The auger of an underwater dredging hood sweeps sludge from both sides to a suction opening in the middle. Design the flight for the left half; the other half is its mirror image.

Zero is the auger's middle. The steel tube is 60 mm across. A paddle occupies the tube out to 31 mm from zero, and the left bearing's housing begins at 266. A screen behind the auger comes within 111 mm of the axis. Seen from the left end the auger turns counter-clockwise at 117 r/min, and it can be reversed to clear a jam.

The pump takes about 100 m³/h, half from each side. A stone caught at the rim may meet the full stall torque of 390 N m. Sand and gravel wear everything here. One per robot, 40 a year.

The flight must bring about 50 m³/h to the middle. At 212 across on a 60 tube, its swept area is 0.0325 m². A pitch of 222 then moves 0.0325 × 0.222 × 117 × 60 = 51 m³/h when full. The blade itself takes up 6 % of that room, which leaves about 48, still close to the 50. The outside radius of 106 leaves about 5 mm to the screen. For the given rotation a right-handed helix pushes towards the middle.

It starts 43 mm from the middle, just clear of the paddle: at the root half its thickness takes 9.2 mm along the axis, which leaves a gap of 2.8. It makes three quarters of a turn, ending at 209.5. That length comes from a single ring: flattened, it is an arc of some 230°, so there is no joint across the blade.

S355, 12 mm thick, is cut by laser, pressed to pitch and welded to the tube. The bore is 0.2 mm larger in radius than the tube, so the pressed blade slides on. At stall the rim meets 390 / 0.106 = 3.7 kN round the axis. But the blade slopes only 18.4° there, so a stone on its face presses square to it with up to 3.7 / sin 18.4° = 11.7 kN. On a lever of 76 mm, and spread over some 152 mm of the root, that would put 11,700 × 76 / (152 × 6² / 6) = 975 MPa on a 6 mm blade, where S355 yields at 355; friction of 0.3 about halves it, to 510, which is still too much. Twice the thickness brings the 975 down to 244 MPa and leaves some steel to wear. At either end of the blade only half as much root carries the stone, which doubles the 244 to 488; there it takes the friction to bring it below yield, to 255. A worn flight is replaced by cutting its weld.

The part in build123d (millimetres):

```python
"""Left flight. z = 0 is its start, 43 mm from the auger's middle, and z runs towards the left end."""

import math
from build123d import *

SIDES = (1, -1)
AUGER_D = 212
TUBE_D = 60
FLIGHT_T = 12  # a stone at the rim would bend 6 at stall
FLIGHT_PITCH = 222
FLIGHT_TURN = 270
FLIGHT_GAP = 0.2


def flight_half_height(r):
    """Half the flight's thickness, measured along the axis: it is steeper near the tube."""
    return FLIGHT_T / 2 * math.hypot(1, FLIGHT_PITCH / (2 * math.pi * r))


left_handed = False

radii = [TUBE_D / 2 + FLIGHT_GAP, 42, 58, 78, AUGER_D / 2]
with BuildPart() as part:
    with BuildSketch(Plane.XZ):
        with BuildLine():
            top, bottom = (Spline([(r, s * flight_half_height(r)) for r in radii]) for s in SIDES)
            Line(top @ 0, bottom @ 0)
            Line(top @ 1, bottom @ 1)
        make_face()
    with BuildLine():
        Helix(FLIGHT_PITCH, FLIGHT_PITCH * FLIGHT_TURN / 360, radii[2], lefthand=left_handed)
    sweep(is_frenet=True)

result = part.part
```
